This case carries the drive that swings a toy robot's limbs, and the robot's weight. Measured in mm from the crank axis at the robot's middle (x left, y back, z up), it holds a motor 20.1 across, 15.1 over flats and 25 long, its front at x 9, y -16.9, z -10.8, with terminals 6.6 to each side in y and a 6.1 mm boss at its back; 2 mm gear pins at y, z (-16.9, -0.9), (-16.9, 9.1) and (-6.9, 9.1); gears up to 18.7 across; an 11 mm clutch from x -8.6 and a 6 mm journal from x -8.7 to -20.4, both on the crank axis; and two 3 mm rods at (0, -15) and (7, -15), which run from x -44 to 44 and are knurled where the case grips them. A cover carries the rods' other side at x 23.1; three 2.2 mm screws hold it on, at (-25.1, 16.6), (7.8, 16.4) and (7.8, -9.6), and 3.6 mm spigots round the first and last set it. It closes the case at x 13, levers swing beyond x -23.3, torso ribs clasp it round the motor at x -11 and fork the rods' supports, 5.85 wide, at x -21.5, a leg loads the front rod with 50 N at x -41, and 200,000 are needed a year.

Every axis runs along x, so one straight-pull mould can form all the bores, and their spacing doesn't depend on assembly. I choose injection-moulded ABS for its low, even shrinkage.

The body is a tray with 1.4 mm walls, a sleeve for the motor and a barrel for the clutch. With 0.6° of draft the sleeve closes from 0.27 mm clearance a side to about 0.11 at x -11, where the torso's ribs clasp it, which steadies the motor there. A slot in the end wall lets the terminals out.

Each rod runs freely through its tube and is gripped only in the last 3 mm, in a 2.97 mm bore, so it isn't forced in all the way. The tubes end at x -23.1, as close to the levers as I dare, which keeps the leg's overhang to 17.9 mm. A 1.4 mm web joins the tubes, and another ties them to the clutch barrel. The journal's bore is 10.5 mm long, but draft opens it from 6.26 mm at the outer end to 6.48 mm inside, so the journal bears only near the outer end, beside the levers.

The model, in build123d:

```python
"""Gear case. x and y are the brief's; z is measured from the floor, so the crank axis lies at z 91."""

import math
from functools import cache
from build123d import *

BORE_DRAFT = 0.6  # degrees, on walls, bosses, webs and most bores
PLAY = 0.2  # running fits between mouldings, on the diameter; all are greased
SHELL_SCREW = dict(d=2.6, length=8, head=4.9, high=2.1, pilot=2, clear=2.9, boss=5.2)
SMALL_SCREW = dict(d=2.2, length=6.5, head=4.2, high=1.8, pilot=1.7, clear=2.5, boss=4.4)
HIP_Z = 76
CRANK_Z = 91
LEVEL_Y = 7  # the rear rod lies this far behind the front one
MODULE = 0.5
PINION = 10
WHEEL = 30
OUTPUT = 36
FACE, PINION_FACE, STAGE_STEP, PIN_D = 2, 2.9, 2.6, 2
CENTRES = MODULE * (PINION + WHEEL) / 2
MOTOR_X = 9
FIRST_GEAR_X = 11.6
GEAR_XS = [FIRST_GEAR_X - k * STAGE_STEP for k in range(3)]
OUTPUT_X = GEAR_XS[2] + PINION_FACE - STAGE_STEP
END_PLAY = 0.2
CLOSE = 0.08  # the first and the last mesh are drawn so much closer, for the play of the motor's seat and the crank's journals
LAST_CENTRES, LAST_ANGLE = MODULE * (PINION + OUTPUT) / 2 - CLOSE, 127
CRANK_AXIS, HIP_AXIS, LEVEL_AXIS = (0, CRANK_Z), (0, HIP_Z), (LEVEL_Y, HIP_Z)
ROD_AXES = [HIP_AXIS, LEVEL_AXIS]
THIRD = (LAST_CENTRES * math.cos(math.radians(LAST_ANGLE)), CRANK_Z + LAST_CENTRES * math.sin(math.radians(LAST_ANGLE)))
BODY_AXES = [(THIRD[0] - CENTRES, THIRD[1] - drop) for drop in (2 * CENTRES - CLOSE, CENTRES, 0)] + [THIRD, CRANK_AXIS]  # motor, three gears, crank
BOX, BOX_R, BOX_WALL = (-28.8, 11.6, 70.6, 111.2), 4, 1.4  # y from and to, z from and to
BOX_FLOOR_X, BOX_SPLIT_X, BOX_X, ROD_TUBE_X = 2.6, 13, 20.2, 23.1
BOX_SCREWS = [(-25.1, 107.6), (7.8, 107.4), (7.8, 81.4)]
BOX_SPIGOT = 3.6
FAR_SPIGOT, NEAR_SPIGOT = BOX_SCREWS[::2]
BODY_PIN_XS = (7, 7, 4.4)
CRANK_HUB = 6
CRANK_HUB_X = OUTPUT_X + FACE + 0.02
CLUTCH_R = 5.5
ROD_D = 3
ROD_SEAT = 3
ROD_PRESS = 0.03
MOTOR_D = 20.1
MOTOR_FLATS = 15.1
MOTOR_BODY = 25


def along(at, way, distance):
    return Vector(at) + Vector(way) * distance


def peg(at, way, d, length, draft=0.0):
    """A round pin of diameter d at its start; it narrows by the draft, or widens if that is negative."""
    plane = Plane(origin=at, z_dir=way)
    if not draft:
        return Solid.make_cylinder(d / 2, length, plane)
    return Solid.make_cone(d / 2, d / 2 - length * math.tan(math.radians(draft)), length, plane)


def corners(u0, u1, v0, v1):
    return [(u0, v0), (u1, v0), (u1, v1), (u0, v1)]


def grown(points, by):
    """The closed outline moved outward."""
    turn = math.copysign(1, sum(a[0] * b[1] - a[1] * b[0] for a, b in zip(points, points[1:] + points[:1])))
    out = []
    for a, p, b in zip(points[-1:] + points, points, points[1:] + points[:1]):
        s, t = (Vector(p) - Vector(a)).normalized(), (Vector(b) - Vector(p)).normalized()
        move = (s + t) * (turn * by / (1 + s.dot(t)))
        out.append((p[0] + move.Y, p[1] - move.X))
    return out


def outline(points, plane, level, smooth=False):
    spots = [plane.from_local_coords((u, v, level)) for u, v in points]
    return Wire([Edge.make_spline(spots, periodic=True)]) if smooth else Wire.make_polygon(spots)


def prism(points, plane, start, end, draft=0.0, grow=0.0, smooth=False):
    """An outline on the plane, drawn out from start to end; it narrows by the draft on the way."""
    first = outline(grown(points, grow), plane, start, smooth)
    if not draft:
        return Solid.extrude(Face(first), plane.z_dir * (end - start))
    last = grown(points, grow - abs(end - start) * math.tan(math.radians(draft)))
    if smooth:
        return Solid.make_loft([first, outline(last, plane, end, smooth)], ruled=True)
    low, high = ([plane.from_local_coords((u, v, w)) for u, v in ring] for ring, w in ((grown(points, grow), start), (last, end)))
    sides = [Face(Wire.make_polygon([low[k - 1], low[k], high[k], high[k - 1]])) for k in range(len(low))]
    return Solid(Shell([Face(first), Face(Wire.make_polygon(high)), *sides])).fix()


def drawn(sketch, plane, start, end, draft=0.0):
    """A sketch of lines and arcs on the plane, drawn out from start to end; it narrows by the draft."""
    face = (plane.offset(start) * sketch.face())
    way = plane.z_dir * (end - start)
    if face.normal_at().dot(way) < 0:
        face = -face
    return Solid.extrude_taper(face, way, draft) if draft else Solid.extrude(face, way)


def rounded(u0, u1, v0, v1, radius):
    with BuildSketch() as shape:
        with Locations(((u0 + u1) / 2, (v0 + v1) / 2)):
            RectangleRounded(u1 - u0, v1 - v0, radius)
    return shape.sketch


def slot(a, b, width):
    with BuildSketch() as shape:
        SlotCenterPoint(((a[0] + b[0]) / 2, (a[1] + b[1]) / 2), b, width)
    return shape.sketch


def solid(shape):
    return max(shape.solids(), key=lambda s: s.volume)


def on_x(axis, x):
    return Vector(x, *axis)


def x_peg(axis, start, end, d, draft=0.0):
    """A pin along x through (y, z)."""
    return peg(on_x(axis, start), (math.copysign(1, end - start), 0, 0), d, abs(end - start), draft)


def pilot(at, way, depth, screw=SHELL_SCREW):
    return peg(along(at, way, -2), way, screw["pilot"] + 0.05, depth + 2, BORE_DRAFT)


def motor_section(axis, grow):
    with BuildSketch() as can:
        with Locations(axis):
            Circle(MOTOR_D / 2 + grow)
            Rectangle(MOTOR_D + 2 * grow + 1, MOTOR_FLATS + 2 * grow, mode=Mode.INTERSECT)
    return can.sketch


def box_outline(grow):
    y0, y1, z0, z1 = BOX
    return rounded(y0 - grow, y1 + grow, z0 - grow, z1 + grow, BOX_R + grow)


SLEEVE_X = MOTOR_X - MOTOR_BODY - BOX_WALL - 0.05
CLUTCH_BARREL_X = -CRANK_HUB_X - 1


def case_body(grow):
    """The gear case: a tray, with a sleeve for the motor and a barrel for the clutch."""
    with BuildPart() as case:
        add(drawn(box_outline(grow), Plane.YZ, BOX_SPLIT_X - grow, BOX_FLOOR_X - grow, BORE_DRAFT))
        add(drawn(motor_section(BODY_AXES[0], 0.27 + BOX_WALL + grow), Plane.YZ, BOX_FLOOR_X + BOX_WALL + 0.2, SLEEVE_X - grow, BORE_DRAFT))
        add(x_peg(CRANK_AXIS, BOX_FLOOR_X + BOX_WALL + 0.3, CLUTCH_BARREL_X - BOX_WALL - grow, 2 * (CLUTCH_R + 0.35 + BOX_WALL + grow), BORE_DRAFT))
    return case.part


@cache
def make_gear_case():
    motor_y, motor_z = BODY_AXES[0]
    with BuildPart() as room:
        add(case_body(-BOX_WALL))
        add([x_peg(axis, x - END_PLAY, 0, 4.2, -BORE_DRAFT) for axis, x in zip(BODY_AXES[1:4], GEAR_XS)], mode=Mode.SUBTRACT)
        add([x_peg(axis, BOX_SPLIT_X, 0, SMALL_SCREW["boss"] + 0.6, -BORE_DRAFT) for axis in BOX_SCREWS], mode=Mode.SUBTRACT)
    with BuildPart() as case:
        add(case_body(0))
        add(x_peg(CRANK_AXIS, CLUTCH_BARREL_X - 0.5, -BOX_X, CRANK_HUB + 3.2, BORE_DRAFT))
        add([x_peg(axis, BOX_FLOOR_X + 0.5, -ROD_TUBE_X, ROD_D + 3.2, BORE_DRAFT) for axis in ROD_AXES])
        add(prism(corners(0, LEVEL_Y, HIP_Z - 0.7, HIP_Z + 0.7), Plane.YZ, 0.5 - ROD_TUBE_X, BOX_FLOOR_X + 0.5, -BORE_DRAFT))  # web between the tubes
        add(prism(corners(-0.7, 0.7, HIP_Z, CRANK_Z), Plane.YZ, 0.5 - BOX_X, BOX_FLOOR_X + 0.6, -BORE_DRAFT))  # web that ties them to the clutch's barrel
        add(room.part, mode=Mode.SUBTRACT)
        add([x_peg(axis, BOX_SPLIT_X - 0.5, BOX_SPLIT_X + 1, BOX_SPIGOT) for axis in (NEAR_SPIGOT, FAR_SPIGOT)])
        add(x_peg(CRANK_AXIS, CLUTCH_BARREL_X + 1, -BOX_X - 1, CRANK_HUB + PLAY + 0.3, BORE_DRAFT), mode=Mode.SUBTRACT)
        for axis in ROD_AXES:  # the rods are pressed into the tubes' ends
            add([x_peg(axis, BOX_FLOOR_X + 2, -ROD_TUBE_X + ROD_SEAT, ROD_D + 0.75, BORE_DRAFT), x_peg(axis, -ROD_TUBE_X + 6, -ROD_TUBE_X - 1, ROD_D - ROD_PRESS)], mode=Mode.SUBTRACT)
        add([x_peg(axis, x - 0.1, BOX_SPLIT_X, PIN_D + 0.02) for axis, x in zip(BODY_AXES[1:4], BODY_PIN_XS)], mode=Mode.SUBTRACT)
        add([pilot(on_x(axis, BOX_SPLIT_X), (-1, 0, 0), BOX_SPLIT_X - BOX_FLOOR_X - BOX_WALL, SMALL_SCREW) for axis in BOX_SCREWS], mode=Mode.SUBTRACT)
        add(drawn(slot((motor_y - 5.5, motor_z), (motor_y + 5.5, motor_z), 6.6), Plane.YZ, SLEEVE_X - 1, SLEEVE_X + 3), mode=Mode.SUBTRACT)  # for the terminals
    return solid(case.part)


result = make_gear_case()
```
